- Seats the gripper's servo on the wrist link of a small arm, output axis along the hand.
- Datum: output axis x = y = 0.
- Link: flat seat 22 mm wide in y, four M3 holes on a 14 mm circle about the axis, and a 7 mm hole at the axis.
- Servo's back, facing the link: x ±12.35, y -35.1 to 10.1. On it are a 6 mm boss 3.6 high at the axis, with a hole 5.5 deep for an M3 screw, and a cover 14 wide, 1.5 high, from y -16.5 to -34. M2 holes are at ±10.25, -32.75. A 10 x 4 mm plug enters at -5.5, -13.5.
- The gripper's rail sends an apron down behind the tail, inner face at y -38.4, with an M3 hole 19.5 mm above the servo's back. The cradle must hold it.
- Bending of 2.9 N m if the wrist stalls.
- Keep the servo close to the link: reach costs torque.
- Ten a year.

The servo's back is uneven and needs pockets at several depths plus a wall at one end. Printing that in PA12 powder takes one piece.

The floor is 5 mm thick. The boss fills 3.6 mm of it, so little more could be saved. Around the boss a recess 21 mm across and 1.8 mm deep sinks the heads of four M3 button screws, with 3.2 mm of nylon left under them. At wrist stall the cradle tips on the edge of the link's seat, and the far pair of these screws pulls with at most 2.9/(0.011 + 0.00495) = 182 N. The same depth clears the servo's cover, and an 11 x 8 mm window passes the plug.

Two M2 screws hold the servo at its tail only. Lips 3 mm high along both sides, with 0.3 mm of play, keep it from turning.

Behind the tail a 3 mm upstand fills the space up to the apron. An insert melted into it takes the apron's screw, so the M2 screws do not work alone.

This alone would not hold the servo safely at wrist stall. When the hand bends towards the tail, the servo tips on its tail edge, 2.35 mm from the M2 screws: alone they would have to pull with 2.9/0.00235 = 1234 N, and the apron's screw alone, with 2.9/0.0195 = 149 N, would bend the upstand above the lips at 149 x 16.5/38 = 65 MPa, where PA12 yields at about 45. So the boss's bore ends 3.8 mm deep, with a 3.4 mm hole through the 1.2 mm left, for an M3 x 6 button screw that goes through the link's 7 mm hole into the boss; 35.1 mm from the tail edge, it pulls with only 2.9/0.0351 = 83 N, and its head shears the 1.2 mm of nylon at 83/(3.14 x 5.7 x 1.2) = 4 MPa. It is driven before the link goes over the wrist's servo, which then bars the way.

The part in CadQuery (millimetres):

```python
"""Cradle."""

import math
import cadquery as cq

SIDES = (-1, 1)
M2_CLEAR = 2.4
M3_CLEAR = 3.4
SERVO_W = 24.7
SERVO_T = 29
SERVO_TAIL = 35.1
SERVO_FACE = SERVO_T / 2
SERVO_HOLE_X = 10.25
SERVO_BACK_HOLES = [(side * SERVO_HOLE_X, -32.75) for side in SIDES]  # the tail's pair, in the servo's back
RIDGE_W = 14
RIDGE_END = -34
RIDGE_PLAY = 0.3
SERVO_BOSS_D = 6
SERVO_BOSS_H = 3.6
SERVO_PLUGS = [(-5.5, -13.5), (5.5, -13.5)]
HORN_D = 20
HORN_PCD = 14
HORN_HOLES = [(x * HORN_PCD / 2 * math.cos(math.pi / 4), y * HORN_PCD / 2 * math.sin(math.pi / 4)) for x in SIDES for y in SIDES]
CRADLE_W, CRADLE_T, CRADLE_BACK, CRADLE_LIP, CRADLE_SUNK = 32, 5, 13, 3, 1.8
UPSTAND_T = 3
UPSTAND_TOP = 10
APRON_SCREW_Z = 5
SLIDE_PLAY = 0.3
INSERT_HOLE = 4
UPSTAND_Y = -SERVO_TAIL - SLIDE_PLAY - UPSTAND_T  # its front face


def ridge_room(depth):
    """The room, sunk to a depth, that clears the raised cover on a servo's face."""
    return (
        cq.Workplane("XY", origin=(0, RIDGE_END - RIDGE_PLAY, -depth))
        .box(RIDGE_W + 2 * RIDGE_PLAY, SERVO_TAIL, depth, centered=(True, False, False))
        .edges("|Z")
        .fillet(2)
    )


lift = CRADLE_T + SERVO_FACE
floor = cq.Workplane("XY", origin=(0, UPSTAND_Y, CRADLE_T))

slot = floor.box(SERVO_W + 2 * SLIDE_PLAY, CRADLE_BACK - UPSTAND_Y, CRADLE_LIP, centered=(True, False, False))
upstand = (
    floor.box(SERVO_W + 2 * SLIDE_PLAY, UPSTAND_T, SERVO_FACE + UPSTAND_TOP, centered=(True, False, False))
    .faces(">Z")
    .edges("|X")
    .chamfer(0.6)
)
plug = (
    cq.Workplane("XY", origin=(*SERVO_PLUGS[0], 0))
    .box(11, 8, CRADLE_T, centered=(True, True, False))
    .edges("|Z")
    .fillet(1.5)
)
apron_hole = (
    cq.Workplane("XZ", origin=(0, UPSTAND_Y, lift + APRON_SCREW_Z))
    .circle(INSERT_HOLE / 2)
    .extrude(-UPSTAND_T)
)

cradle = (
    cq.Workplane("XY", origin=(0, UPSTAND_Y, 0))
    .box(CRADLE_W, CRADLE_BACK - UPSTAND_Y, CRADLE_T + CRADLE_LIP, centered=(True, False, False))
    .edges("|Z")
    .fillet(2)
    .cut(slot)  # two lips clock the servo
    .union(upstand)
    .cut(ridge_room(CRADLE_SUNK).translate((0, 0, CRADLE_T)))
    .copyWorkplane(cq.Workplane("XY", origin=(0, 0, CRADLE_T)))
    .pushPoints([(0, 0)])
    .cboreHole(SERVO_BOSS_D + 0.4, HORN_D + 1, CRADLE_SUNK, SERVO_BOSS_H + 0.2)  # pilot for its boss, room for the screw heads
    .pushPoints([(0, 0)])
    .hole(M3_CLEAR)  # the boss's own screw comes through the link
    .pushPoints(HORN_HOLES)
    .hole(M3_CLEAR)
    .pushPoints(SERVO_BACK_HOLES)
    .hole(M2_CLEAR)
    .cut(plug)  # the bus plug goes through
    .cut(apron_hole)
)

result = cradle
```
